- A divider in a toy's clockwork: spring below, gears above. It carries the gears' lower journals.
- Datum: stem axis (x, y), z = 0 on the tray rim it lies on. A lid rim stands on it, x −14.5 to 23.5 and y ±9.8.
- Journals 1.2 mm, shoulders at z = 1.05: crowns (−7.6, −2.5) and (16.6, 2.5), idler (10.06, 3.35), governor (15.57, −4.02), escape wheel (10.91, −5.18), anchor (7.02, −3.61).
- Arbor hub, 4.1 mm, through the centre.
- Crank pinions, 5.5 mm across and 2 mm wide, reach up through it at (−7.6, −6.7) and (16.6, 6.7); axes at z = −0.85.
- Crankshafts, 1.5 mm, on those axes, lie across the tray in slots that are open at the top. The plate keeps them in, 0.1 mm above them.
- Tray pins, 1.46 mm: (−3.6, 8.2), (5, 8.2), (2, −8.2), (19.8, −8.2).
- Setting pins, 1.0 mm, at assembly: (−10.55, −3.03), (18.1, −0.1).
- Body ribs, 1 mm thick, at x = −2.6 and 11.3 on both sides.
- A screw well of the body, about 6 mm across, runs outward from y = −4.1 on an axis at x = −15.5, z = −2.05. The plate ends short of it.
- Journal loads: about 2 N.
- 200,000 a year.

With shoulders at z = 1.05, a 0.95 mm plate leaves 0.1 mm of end play under the gears. That is also enough bearing length for journal loads near 2 N.

At this volume I mould it as a flat acetal plate, with every hole along the draw. The journals run straight in the plastic, in 1.3 mm holes. Separate bushes would add six pieces.

The arbor's hole is 4.5 mm, so the hub never rubs and the plate still covers the spring. Two windows of 6.0 × 2.8 mm let the crank pinions through. Holes for the tray pins are 1.52 mm: they locate the plate, and the pins stay free to grip elsewhere.

The setting-pin holes are 1.1 mm, so a pin can hold each crown gear at its angle while the train is meshed.

A tab on each side, 12.75 mm long, fits between the body's ribs and stops the clockwork sliding lengthwise. The plate is also fed through a tab, away from the bearings.

The part in CadQuery (millimetres):

```python
"""Partition. The brief's z = 0, the tray rim, lies at z = 28.35 here."""

import math
import cadquery as cq

PLAY = 0.2  # all round the arbor's hub
JOURNAL_PLAY = 0.1  # on the diameter of a running fit; the motor's pieces are precision mouldings
GRIP = 0.06  # by which a tray pin is thicker than DOWEL_D, and its hole here wider than the pin
CRANK_X = (-7.6, 16.6)
CRANK_POSE = (123, 270)  # angles of the left cranks' pins, front and rear, in degrees forward from the top, while the train is timed
SETTING_D = 1
CROWN_SETTING = (3, 180)
DOWEL_D = 1.4
CASE_Y = 9.8
LID_X, PLATE_X = (-14.5, 23.5), -12.2
PLATE_Z, PLATE_T = 28.35, 0.95
CASE_PINS = ((-3.6, 8.2), (5, 8.2), (2, -8.2), (19.8, -8.2))
RIB_X = (-2.6, 11.3)
RIB_T = 1
TAB_Y = 10.7
ARBOR_D = 4.1
MODULE = 0.4
FINE_MODULE = 0.3
MAIN_TEETH, IDLER_TEETH, PINION_TEETH = 30, 23, 10
CROWN_TEETH, CRANK_TEETH = 20, 12
RIM_TEETH, GOVERNOR_TEETH, LEAF_TEETH = 36, 24, 8
CROWN_CLOCK = -3  # of the crown's teeth against its pinion's, so that the train closes at CRANK_POSE
CRANK_PINION_W, CRANK_PINION_Y = 2, 5.7
ANCHOR_SPAN = 4.2
JOURNAL_D = 1.2
CAMS_NEAR = (7, 124)


def polar(radius, angle, about=(0, 0)):
    return about[0] + radius * math.cos(math.radians(angle)), about[1] + radius * math.sin(math.radians(angle))


def bearing(a, b):
    return math.degrees(math.atan2(b[1] - a[1], b[0] - a[0]))


def apart(teeth, mate, module=MODULE):
    return module * (teeth + mate) / 2


def nearest(angle, near, teeth):
    return near + math.remainder(angle - near, 360 / teeth)


CROWN_Y = math.sqrt(apart(MAIN_TEETH, PINION_TEETH) ** 2 - CRANK_X[0] ** 2)
CROWNS = ((CRANK_X[0], -CROWN_Y), (CRANK_X[1], CROWN_Y))
TO_IDLER, FROM_IDLER, TO_REAR = apart(MAIN_TEETH, IDLER_TEETH), apart(IDLER_TEETH, PINION_TEETH), math.hypot(*CROWNS[1])
IDLER = polar(TO_IDLER, bearing((0, 0), CROWNS[1]) + math.degrees(math.acos((TO_IDLER**2 + TO_REAR**2 - FROM_IDLER**2) / (2 * TO_IDLER * TO_REAR))))
GOVERNOR = polar(apart(RIM_TEETH, LEAF_TEETH, FINE_MODULE), 261, CROWNS[1])
ESCAPE = polar(apart(GOVERNOR_TEETH, LEAF_TEETH, FINE_MODULE), 194, GOVERNOR)
ANCHOR = polar(ANCHOR_SPAN, 158, ESCAPE)
SHAFT_POSES = [angle + 90 for angle in CRANK_POSE]
CROWN_POSES = [nearest(side * (angle * CRANK_TEETH - 180) / CROWN_TEETH - CROWN_CLOCK, near, CROWN_TEETH) for side, angle, near in zip((-1, 1), SHAFT_POSES, CAMS_NEAR)]

LID_CORNERS = (6.6, 6.6, 6.6, 2.5)  # radii front left, front right, rear right, rear left

base = cq.Workplane("XY", origin=(0, 0, PLATE_Z))

plate = base.center(sum(LID_X) / 2, 0).rect(LID_X[1] - LID_X[0], 2 * CASE_Y).extrude(PLATE_T)
for (x, y), r in zip(((LID_X[0], -CASE_Y), (LID_X[0], CASE_Y), (LID_X[1], CASE_Y), (LID_X[1], -CASE_Y)), LID_CORNERS):
    plate = plate.edges(cq.selectors.NearestToPointSelector((x, y, PLATE_Z + PLATE_T / 2))).fillet(r)
plate = plate.cut(base.center(PLATE_X - 5, 0).rect(10, 3 * CASE_Y).extrude(PLATE_T))

# tabs between the body's ribs
tabs = (
    base.center(sum(RIB_X) / 2, 0)
    .rect(RIB_X[1] - RIB_X[0] - RIB_T - 0.15, 2 * TAB_Y)
    .extrude(PLATE_T)
    .edges("|Z")
    .fillet(0.4)
)

crank_slots = (
    base.pushPoints([(x, math.copysign(CRANK_PINION_Y + CRANK_PINION_W / 2, y)) for x, y in CROWNS])
    .rect(MODULE * (CRANK_TEETH + 2) + 0.4, CRANK_PINION_W + 0.8)
    .extrude(PLATE_T)
    .edges("|Z")
    .fillet(0.4)
)

result = (
    plate.union(tabs)
    .cut(crank_slots)
    .faces(">Z")
    .workplane(origin=(0, 0, 0))
    .pushPoints([(0, 0)])
    .hole(ARBOR_D + 2 * PLAY)
    .pushPoints([*CROWNS, IDLER, GOVERNOR, ESCAPE, ANCHOR])
    .hole(JOURNAL_D + JOURNAL_PLAY)
    # for the crowns' setting pins
    .pushPoints([polar(CROWN_SETTING[0], CROWN_SETTING[1] + angle, at) for angle, at in zip(CROWN_POSES, CROWNS)])
    .hole(SETTING_D + JOURNAL_PLAY)
    .pushPoints(CASE_PINS)
    .hole(DOWEL_D + 2 * GRIP)
)
```
